Two bearings, 20 mm bore and 12 mm wide, carry the free pulley of a belt slide on a pin that doesn't turn. Counting from the pulley's middle, the bearings' outer faces are held at ±13.5 mm, and they need about 0.2 mm of play between them. The pin crosses a 44 mm wide pocket in a block. On both sides of it the pin lies in a slot 14.15 mm high, with rounded ends at ±40 mm, and slides along it by 10 mm to tension the belt. Two M6 screws at ±33.5 mm pull it in the sliding direction with up to 1.25 kN each; they must meet their threads squarely, whatever way the pin is put in. The yearly number is 500.

A loose round pin could roll and leave its cross threads pointing past the screws. So the pin has 16 mm lands outside the bearings with flats milled 14 mm apart. They ride in the slot and hold the threads in line.

In the middle a 26 mm collar, 2.8 mm wide, parts the bearings. Between the held outer faces there is 27 − 24 = 3 mm, so 0.2 mm of play remains. The seats are ground just under 20 mm, so the still inner rings slide on.

The ends are 14 mm round with domed tips to match the slot, 79 mm overall. Flats 10 mm apart give the M6 threads a square face and 10 mm of length. At the 16 mm shoulder the bending is 1,250 N × 16.5 mm, about 51 MPa, easy for C45. It is turned from bar, then milled and ground.

The part in CadQuery (millimetres):

```python
"""Idler pin, drawn with its axis along Z; the slot's height is along X, and the pin slides along Y. The flats of its two lands run in the block's slot, and keep its threads in line with the tension screws."""

import cadquery as cq

PULLEY_W = 27
SHAFT_D = 20
COLLAR_D = 26
SEAT_R = (SHAFT_D - 0.01) / 2
BEARING_W = 12
END_PLAY = 0.2
TENSION_Y = 33.5
PIN_END_D = 14
PIN_FLATS = 10
PIN_SHOULDER = 17
PIN_REACH = 39.5
PIN_FLAT_FROM = 27
PIN_LAND_D, PIN_GUIDE_FROM, PIN_RUN_OUT = 16, 21, 3.5  # its guide flats
BOTH = (-1, 1)

SHAFT_CHAMFER = 1
PIN_COLLAR = PULLEY_W / 2 - BEARING_W - END_PLAY / 2
PIN_DOME_Z = PIN_REACH - PIN_END_D / 2

guides = (
    cq.Workplane("XZ")
    .pushPoints([(t * (PIN_END_D / 2 + PIN_RUN_OUT), s * PIN_FLAT_FROM) for s in BOTH for t in BOTH])
    .slot2D(2 * (PIN_FLAT_FROM - PIN_GUIDE_FROM) + 2 * PIN_RUN_OUT, 2 * PIN_RUN_OUT, 90)
    .extrude(PIN_LAND_D / 2, both=True)
)
domes = (
    cq.Workplane("XY")
    .pushPoints([(0, 0, s * PIN_DOME_Z) for s in BOTH])
    .sphere(PIN_END_D / 2)
)
flats = (
    cq.Workplane("XY")
    .pushPoints([(0, t * PIN_FLATS, s * (PIN_FLAT_FROM + PIN_END_D / 2)) for s in BOTH for t in BOTH])
    .box(PIN_END_D, PIN_FLATS, PIN_END_D)
)
bores = (
    cq.Workplane("XZ")
    .pushPoints([(0, s * TENSION_Y) for s in BOTH])
    .circle(6 / 2)
    .extrude(PIN_FLATS / 2, both=True)
)

pin = (
    cq.Workplane("XY")
    .circle(SEAT_R)
    .extrude(PIN_SHOULDER, both=True)
    .faces("<Z or >Z")
    .edges()
    .chamfer(SHAFT_CHAMFER)
    .union(cq.Workplane("XY").circle(COLLAR_D / 2).extrude(PIN_COLLAR, both=True))
    .union(cq.Workplane("XY").circle(PIN_LAND_D / 2).extrude(PIN_FLAT_FROM, both=True))
    .cut(guides)
    .union(cq.Workplane("XY").circle(PIN_END_D / 2).extrude(PIN_DOME_Z, both=True))
    .union(domes)
    .cut(flats)
    .cut(bores)
)

result = pin
```
